This is the fixed half of a belt tensioner: a 3/8 in bolt clamps it to a frame plate with 21 kN, and it anchors a torsion spring of either hand at up to 12.7 N m; 6,000 are needed a year. Measured from the frame plate along the pivot axis, a shaft knurled to 14.58 mm from 4.1 to 12.3 mm ends at 0.6 mm in a 14.3 mm lip that is staked out into a countersink in the bore's mouth, a 28 × 2.5 mm steel washer sits at 11.3 mm with a 28.6 mm thrust washer on it, and the swinging arm, 69.9 mm across, begins at 15.8 mm. The spring has 5.1 mm wire, a bore of 47.9 mm when fully wound, and a hook of 7.65 mm inside radius centred 17.3 mm off the axis, 110° either side of a setting index, while the arm's three stops, 30° wide and 114° apart, reach from 15.8 to 20.3 mm and must be held 32° off centre at rest and after 50° of swing.

Six thousand cups a year with anchors inside call for die casting, in A380. The cup is 15 mm deep and 69.9 mm across, with a 3.2 mm wall and a 2.5 mm floor.

Inside stands a horseshoe of 22.3 mm radius, which clears the wound spring's 23.9 mm. Each end is a round anchor of 7.65 mm radius, so one casting takes either hand. An off-centre saddle at its foot follows the wound end turn and takes the hook's side pull.

Three fingers stand 4.5 mm above the rim. Each is 34° wide, and 17° plus the stop's 15° gives the 32° contact. The horseshoe is cored from below to keep its walls even.

Only the bore and the washers' nest need machining. The 14.5 mm bore is cut square to the cast mounting face, so the shaft stands square to the frame. A 29 mm nest is milled down to 11.3 mm and centres both washers. A raised mark on the rim is the index.

The model, in CadQuery:

```python
"""Spring case. z = 0 is the mounting face and the rim is the parting; saddle, middle finger and index lie along -X."""

from math import acos, asin, cos, degrees, radians, sin, tan
import cadquery as cq

INCH = 25.4
REST = 32
SWING = 50
BODY_R, WALL, EDGE_R = 1.375 * INCH, 3.2, 1.3
DRAFT_OUT, DRAFT_IN, ROOT_R = 1.5, 3, 0.8
GAP = 0.8  # between case and arm
TICK_R = 0.6
TICK_L = 5.5
ARBOR_R, ANCHOR = 22.3, 110  # horseshoe inside the spring: radius at the hooks, and half angle
SADDLE_R, SADDLE_SHIFT = 22.5, 2.3  # its off-centre foot, curved like the wound end turn, takes the hook's side pull
SADDLE_H, SADDLE_RAMP = 5.5, 4  # the ramp leads the end turn down onto it
STOP_STEP = SWING + 2 * REST  # three fingers on the case rest on three stops in the arm
SPOT = 0.4
CORE_R = (15.5, 19)
CASE_H = 15
FLOOR, CASE_HUB_R, CASE_BORE, CASE_LEAD, SINK = 2.5, 12, 14.5, 0.3, 1.6
FINGER_R, FINGER_HALF, FINGER_H = 15, 17, 4.5
WIRE = 5.1
COIL_R = 27.5
HOOK_R = 2 * WIRE
LUG_AT, LUG_R = COIL_R - HOOK_R, HOOK_R - WIRE / 2
WASHER_T = 2.5
THRUST_T = 2.4
NEST_D = 29
SHOULDER_Z = SPOT - THRUST_T
HUB_TOP = CASE_H + GAP + SHOULDER_Z - WASHER_T


def slope(angle):
    return tan(radians(angle))


def polar(radius, angle):
    return radius * cos(radians(angle)), radius * sin(radians(angle))


def outline(*points):
    """A half section on XZ for revolving, through points (u, v) or (u, v, fillet)."""
    sketch = cq.Sketch().polygon([p[:2] for p in (*points, points[0])])
    for u, v, radius in (p for p in points if len(p) == 3):
        sketch.reset().vertices(cq.selectors.NearestToPointSelector((u, v, 0))).fillet(radius)
    return cq.Workplane("XZ").placeSketch(sketch.reset())


def sector(plane, inner, outer, middle, half, corner, grow):
    """Part of a ring with rounded corners, half degrees to each side of the angle middle, grown all round by grow."""
    near, far = inner + corner, outer - corner
    a, b = (half - degrees(asin(corner / radius)) for radius in (near, far))

    def bend(radius, turn, first, last):
        """Start, middle and end of a corner's arc, whose centre is at radius and turn."""
        x, y = polar(radius, middle + turn)
        ends = [polar(corner + grow, middle + angle) for angle in (first, (first + last) / 2, last)]
        return [(x + dx, y + dy) for dx, dy in ends]

    p = bend(far, b, b, half + 90)
    q = bend(near, a, half + 90, a + 180)
    r = bend(near, -a, 180 - a, 270 - half)
    s = bend(far, -b, 270 - half, 360 - b)
    return (
        plane.moveTo(*s[2])
        .threePointArc(polar(outer + grow, middle), p[0])
        .threePointArc(p[1], p[2])
        .lineTo(*q[0])
        .threePointArc(q[1], q[2])
        .threePointArc(polar(inner - grow, middle), r[0])
        .threePointArc(r[1], r[2])
        .lineTo(*s[0])
        .threePointArc(s[1], s[2])
        .close()
    )


def rib(plan, height):
    """A drafted rib, from its plan at z = 0 up."""
    return cq.Workplane("XY").placeSketch(plan).extrude(height, taper=DRAFT_IN)


def core(height, *plan, grow=0):
    """A drafted core with a rounded tip, from a sector at z = 0 up."""
    mouth = sector(cq.Workplane("XY"), *plan, grow)
    tip = sector(mouth.workplane(offset=height), *plan, grow - height * slope(DRAFT_IN))
    return tip.loft(ruled=True).faces(">Z").edges().fillet(ROOT_R)


def horseshoe(hub, grow):
    """Plan of the hub and the horseshoe with its two lugs, grown all round by grow."""
    rim, lug, root = ARBOR_R + grow, LUG_R + grow, hub + 0.8 + grow

    def meet(radius):
        """Where the lug crosses a circle about the axis."""
        turn = acos((radius**2 + LUG_AT**2 - lug**2) / (2 * radius * LUG_AT))
        return polar(radius, 180 - ANCHOR - degrees(turn))

    def other(point):
        return point[0], -point[1]

    tip, foot = meet(rim), meet(root)
    x, y = polar(LUG_AT, 180 - ANCHOR)
    dx, dy = polar(lug, 90 - ANCHOR)
    flank = (x + dx, y + dy)
    return (
        cq.Sketch()
        .arc(tip, (-rim, 0.0), other(tip))
        .arc(other(tip), other(flank), other(foot))
        .arc(other(foot), (root, 0.0), foot)
        .arc(foot, flank, tip)
        .assemble()
        .vertices("not (>Y or <Y)")
        .fillet(1.5 - grow)
        .reset()
        .vertices(">Y or <Y")
        .fillet(1.5 + grow)
        .reset()
    )


def arbor(hub, parting, top, half):
    """What stands on a chamber's floor, z = 0: a hub and a horseshoe with a saddle, an anchor for each hand, and three jaws"""
    lean = slope(DRAFT_IN)
    saddle = outline(
        (hub, -0.5),
        (SADDLE_R + 2, -0.1),
        (SADDLE_R + WIRE / 2 * lean, 0, ROOT_R),
        (SADDLE_R - (SADDLE_H - WIRE / 2) * lean, SADDLE_H),
        (ARBOR_R - SADDLE_SHIFT - 0.5, SADDLE_H + SADDLE_RAMP),
        (hub, SADDLE_H),
    ).revolve(2 * ANCHOR)
    reach = COIL_R - 1
    part = (
        cq.Workplane("XY")
        .circle(COIL_R)
        .extrude(-1)
        .union(rib(horseshoe(hub, WIRE / 2 * lean), top))
        .edges(cq.selectors.BoxSelector((-reach, -reach, -0.1), (reach, reach, 0.1), boundingbox=True))
        .fillet(ROOT_R)
        .union(saddle.rotate((0, 0, 0), (0, 0, 1), 180 - ANCHOR).translate((-SADDLE_SHIFT, 0, 0)))
    )
    for middle, reach in ((0, 180 - STOP_STEP), (180 - STOP_STEP / 2, STOP_STEP / 2), (180 + STOP_STEP / 2, STOP_STEP / 2)):
        jaw = core(FINGER_H, hub, COIL_R, middle, reach - half, 1.2, grow=(top - parting) * lean)
        part = part.cut(jaw.mirror("XY").translate((0, 0, top)))
    return part


def tick():
    """A raised scale mark along the rim, from z = 0 down."""
    return outline((0, 0), (TICK_R, 0), (TICK_R - TICK_L * slope(DRAFT_OUT), -TICK_L), (0, -TICK_L)).revolve()


machined = True

inside, depth, top, nest = BODY_R - WALL, CASE_H - FLOOR, CASE_H + FINGER_H, NEST_D / 2
case = outline(
    (0, 0),
    (BODY_R - CASE_H * slope(DRAFT_OUT), 0, EDGE_R),
    (BODY_R, CASE_H),
    (inside, CASE_H),
    (inside - depth * slope(DRAFT_IN), FLOOR, 1.5),
    (0, FLOOR),
).revolve()

# Arbor with the stop fingers and the washers' nest, cored from below
case = case.union(arbor(CASE_HUB_R, depth + GAP, depth + FINGER_H, FINGER_HALF).translate((0, 0, FLOOR)))
case = case.cut(
    outline(
        (0, HUB_TOP + SPOT),
        (nest - SPOT, HUB_TOP + SPOT, ROOT_R),
        (nest - 0.1, CASE_H),
        (FINGER_R, CASE_H + GAP),
        (FINGER_R + FINGER_H * slope(DRAFT_IN), top),
        (0, top),
    ).revolve()
)
case = case.cut(core(HUB_TOP - FLOOR, CASE_HUB_R, CORE_R[1], 180, STOP_STEP, 2.5))

# Index
case = case.union(tick().translate((-BODY_R, 0, CASE_H)))

if machined:
    case = case.copyWorkplane(cq.Workplane("YX")).cskHole(CASE_BORE, CASE_BORE + 2 * SINK, 90)
    case = case.cut(cq.Workplane("XY", origin=(0, 0, HUB_TOP)).circle(nest).extrude(top))
    case = case.copyWorkplane(cq.Workplane("XY", origin=(0, 0, HUB_TOP))).cskHole(CASE_BORE, CASE_BORE + 2 * CASE_LEAD, 90)

result = case
```
